When a spraying drone is packed, its rear arms lie above the frame beams. Each needs a holder, so that it cannot swing about in a truck.

Datum: the point on the beam's outer face midway between two M5 bolts. x points out of the beam, z along the folded arm, y square to both and upward.

- The arm is a round carbon tube of 50 mm. Its centre line passes x = 98.5, y = 128, and it arrives moving toward the beam.
- The front arms are folded first. Their blades then lie along z, from about x = 41 outward and between y = 38 and 53, and the holder must pass between them and the beam.
- The bolts are at y = ±19.3, with z = ∓5.3 on one side of the drone and ±5.3 on the other. The same part serves both sides.
- The holder is 225 mm from the arm's hinge and the motor 735 mm. A hand on the motor should free the arm with 25 to 60 N.
- Weather, mud and spray.
- 40,000 a year.

This is a spring jaw on a stem, so it is one moulding in PA6-GF30. The jaw is bored to 50 mm and 4.2 mm thick. Its mouth is 44 mm wide, so the tube must spread it by 6 mm, and flared lips lead the tube in. It should let go at about 40 N on the motor, which is 40 x 735 / 225 = 131 N at the jaw; that is an estimate to be tested.

The same 131 N bends the stem. At the bottom of its upright the stem is 18 mm deep and 20 mm wide, with 2.6 mm walls on a 2.4 mm web, and sees about 21 MPa.

Jaw and stem keep one profile along the tube, so the mould opens along it without slides, and pockets from both faces keep the walls thin. The bolt holes run across the draw and are drilled. There are four, a pair for each side of the drone.

CAD program (CadQuery, mm):

```python
"""Rear arm clip."""

import math
import cadquery as cq

DRAFT = 1  # degrees, on mouldings
CAST_DRAFT = 1.5  # degrees, on die castings
CORNER_R = 1.2
CLEAR = {3: 3.4, 4: 4.5, 5: 5.5, 6: 6.6}  # ISO 273 medium
FRAME_H = 78
FRAME_X = 200  # the side face, at half height
BEAM_X = 178
BEAM_W = 30
BEAM_H = 60
BEAM_TOP = 623
GUIDE_BOLT = 20
STOW_Y = 12
JAW_W = 30
JAW_T = 4.2
JAW_MOUTH = 44
JAW_FOOT = 4
HINGE_Y, PIN_OUT, PIN_ASIDE = 240, 70, 20
SPREAD = 45  # the arm's angle from x
CANT = 9  # of the pins, about x: rear arms fold upward
SOCKET_TILT = math.atan(math.sin(math.radians(SPREAD)) * math.tan(math.radians(CANT)))  # radians
SOCKET_AT = 26
TUBE_D = 50
X, Y = cq.Vector(1, 0, 0), cq.Vector(0, 1, 0)
SIDES = (1, -1)


def slope(degrees):
    return math.tan(math.radians(degrees))


def polygon(points):
    return cq.Wire.makePolygon(points, close=True)


def prism(outline, height, draft, r):
    """An outline with corners of radius r, extruded up from z = 0 and narrowing by the draft."""
    sketch = cq.Sketch().face(outline).vertices().fillet(r)
    return cq.Workplane("XY").placeSketch(sketch).extrude(height, taper=draft)


# The hinge seat of the right rear arm: x points out of the frame, and the folded arm lies along y, but for the socket's tilt
out = cq.Vector(1, 0, -slope(CAST_DRAFT)).normalized()
inward = (Y + out.cross(Y) * slope(CANT)).normalized()
pin = cq.Vector(FRAME_X, -HINGE_Y, BEAM_TOP + FRAME_H / 2) + out * PIN_OUT
socket = pin + out * PIN_ASIDE + inward * SOCKET_AT
lying = inward * math.cos(SOCKET_TILT) + out.cross(inward) * math.sin(SOCKET_TILT)

# The clip's place on the beam, and where the folded tube passes through it
stow = cq.Plane(
    origin=(BEAM_X + BEAM_W / 2, STOW_Y, BEAM_TOP - BEAM_H / 2),
    xDir=X,
    normal=cq.Vector(0, -lying.y, -lying.z),
)
reach = (stow.origin - socket).dot(stow.zDir) / lying.dot(stow.zDir)
jaws = stow.toLocalCoords(socket + lying * reach)
JAWS_AT = (jaws.x, jaws.y, 0)

CLIP_STEM = [(2, -12), (26, -12), (35, 10), (35, 55), (61, 119), (73.5, 119), (73.5, 137), (50, 137), (17, 62), (17, 12), (2, 12)]  # passes inside the folded front blades


def arm_clip_moulding():
    """x = 0 lies on the beam's outer face, z is along the folded tube. The jaws let go at about 40 N on the motor."""
    r, half = TUBE_D / 2, JAW_W / 2
    y = JAW_MOUTH / 2
    x = math.sqrt(r**2 - y**2)

    stem = polygon(CLIP_STEM)
    hollow = (
        prism(stem.offset2D(-2.6, "intersection")[0], half - 6.2, DRAFT, 1.6)
        .faces(">Z")
        .edges()
        .fillet(CORNER_R)
        .mirror("XY")
        .translate((0, 0, half - 5))
    )
    foot = prism(polygon([(0, -26), (JAW_FOOT, -26), (JAW_FOOT, 26), (0, 26)]), half - 3, 0.6, 1)
    clip = (
        prism(stem, half - 5, DRAFT, 1)
        .cut(hollow)
        .union(foot)
        # the upright edges between stem and foot
        .edges(cq.selectors.BoxSelector((3.5, -12.5, 4), (4.5, 12.5, 6)))
        .fillet(JAW_FOOT / 2)
    )

    ring = cq.Workplane("XY").circle(r + JAW_T).extrude(half, taper=0.6)
    lips = prism(
        polygon([(x - 2, y), (x + 9, y + 3), (x + 7.5, y + 7.5), (x - 2, y + 5)]), half, 0.6, 1
    )
    clip = (
        clip.union(ring.translate(JAWS_AT))
        .union(lips.translate(JAWS_AT))
        .union(lips.mirror("XZ").translate(JAWS_AT))
    )

    # bore and mouth narrow from the end of the jaws to the middle
    bore = cq.Workplane("XY").circle(r + half * slope(0.6)).extrude(half, taper=0.6)
    mouth = prism(
        polygon([(0, -y), (x + 1, -y), (x + 21, -y - 12), (x + 21, y + 12), (x + 1, y), (0, y)]),
        half, 0.6, 2,
    )
    for tool in (bore, mouth):
        clip = clip.cut(tool.mirror("XY").translate((jaws.x, jaws.y, half)))
    return clip.mirror("XY", union=True)


def arm_clip_holes():
    """A pair for each side of the machine."""
    up_y, up_z = GUIDE_BOLT * stow.yDir.z, GUIDE_BOLT * stow.zDir.z
    return (
        cq.Workplane("YZ")
        .pushPoints([(a * up_y, b * up_z) for a in SIDES for b in SIDES])
        .circle(CLEAR[5] / 2)
        .extrude(JAW_FOOT)
    )


result = arm_clip_moulding().cut(arm_clip_holes())
```
